Design the cover that closes the rear of a greased spindle block and carries its shaft seal. Distances run from the block's rear face, outward positive.

The block's bore is 150 mm, with six M10 threads on a 215 mm circle; its face has room for 270 mm. Inside, the bearings' outer rings end at -30 and must stay free to move. A turning grease disc ends at -18, and a 130 mm locknut runs from there to +8.

The seal is 90 x 120 x 12 mm. Its ground shaft land runs from +9 to +20.8, then tapers to 85.5 mm. A turning shroud has a 120 mm spigot whose end lies at +27, and a 175 mm flange from +34. The shaft turns at 200 rpm.

Splashed coolant and dust must stay out. A fitter must be able to free the cap without reaching behind it. Sixty a year.

This cap only seals and centres; it must not touch the bearings. Its spigot therefore stops 12 mm inside the block, 18 mm short of the outer rings. It is turned from C45 ring stock, with spigot and seal bore cut in one chucking so that the lip runs true.

The 149.96 mm spigot carries a groove for a 3 mm O-ring, which is squeezed by 23%. A 138 mm room clears the locknut. The seal sits from +10 to +22, so its lip lands on the ground part of the shaft.

The outer face lies at +33, with a recess 122 mm wide and 7 mm deep. The shroud turns in it with 1 mm all round, which makes a stepped path for dirt. Six counterbores sink the screw heads. Two more holes are tapped M10 between them: two of the cap's own screws, run in there, press on the block and jack the cap off.

The part in OpenSCAD (millimetres):

```openscad
// Rear cap.

$fn = 96;

CAP_TAP = [10, 21, 26];
REAR_OD = 150;
REAR_SEAL = [90, 120, 12];
SPIGOT_PLAY = 0.04;
CAP_D = 264;
REAR_CAP_T = 33;
SPIGOT_L = 12;
CAP_CIRCLE = 215;
CAP_HOLE = 11;
CAP_CBORE = 18;
CAP_GRIP = 18;
GLAND_DEPTH = 2.3;
GLAND_W = 4;
GLAND_FROM = 3;
GAP = 1;
MAZE_DEPTH = 7;
REAR_MAZE_D = 120;
NUT_ROOM_D = 138;
SEAL_WALL = 4;

REAR_FLOOR = REAR_CAP_T - MAZE_DEPTH;
eps = 0.01;


function spot(corner) = [corner[0] / 2, corner[1]];
function unit(v) = v / norm(v);

// [radius, z] points from [diameter, z] corners; a third number chamfers that corner.
function outline(corners) =
    let (n = len(corners))
    [for (k = [0 : n - 1])
        let (c = corners[k], p = spot(c))
        each len(c) == 2
            ? [p]
            : [for (j = [k - 1, k + 1]) p + c[2] * unit(spot(corners[(j + n) % n]) - p)]];


// A cap's half section: z = 0 lies on the housing, and the spigot points to -z.
module cap_outline(seat, room, seal, maze, neck, floor_z, thick) {
    spigot = seat - SPIGOT_PLAY;
    gland = seat - 2 * GLAND_DEPTH;
    seal_floor = floor_z - SEAL_WALL;
    polygon(outline([
        [room, -SPIGOT_L, 0.5],
        [spigot, -SPIGOT_L, 1],
        [spigot, -GLAND_FROM - GLAND_W],
        [gland, -GLAND_FROM - GLAND_W],
        [gland, -GLAND_FROM],
        [spigot, -GLAND_FROM],
        [spigot, 0],
        [CAP_D, 0, 0.5],
        [CAP_D, thick, 1],
        [maze + 2 * GAP, thick, 0.5],
        [maze + 2 * GAP, floor_z],
        [neck, floor_z],
        [neck, seal_floor],
        [seal[1], seal_floor],
        [seal[1], seal_floor - seal[2], 1],
        [room, seal_floor - seal[2]]
    ]));
}


// Counterbored through holes, evenly spaced on the cap's bolt circle.
module cap_holes(d, count, start = 0) {
    for (k = [0 : count - 1])
        rotate([0, 0, start + k * 360 / count])
            translate([CAP_CIRCLE / 2, 0, 0]) {
                translate([0, 0, -eps])
                    cylinder(d = d, h = REAR_CAP_T + 2 * eps);
                translate([0, 0, CAP_GRIP])
                    cylinder(d = CAP_CBORE, h = REAR_CAP_T - CAP_GRIP + eps);
            }
}


difference() {
    rotate_extrude($fn = 360)
        cap_outline(REAR_OD, NUT_ROOM_D, REAR_SEAL, REAR_MAZE_D,
                    REAR_SEAL[0] + 2 * GAP, REAR_FLOOR, REAR_CAP_T);
    cap_holes(CAP_HOLE, 6);
    cap_holes(CAP_TAP[0], 2, 30);  // tapped: two of its own screws jack it off
}
```
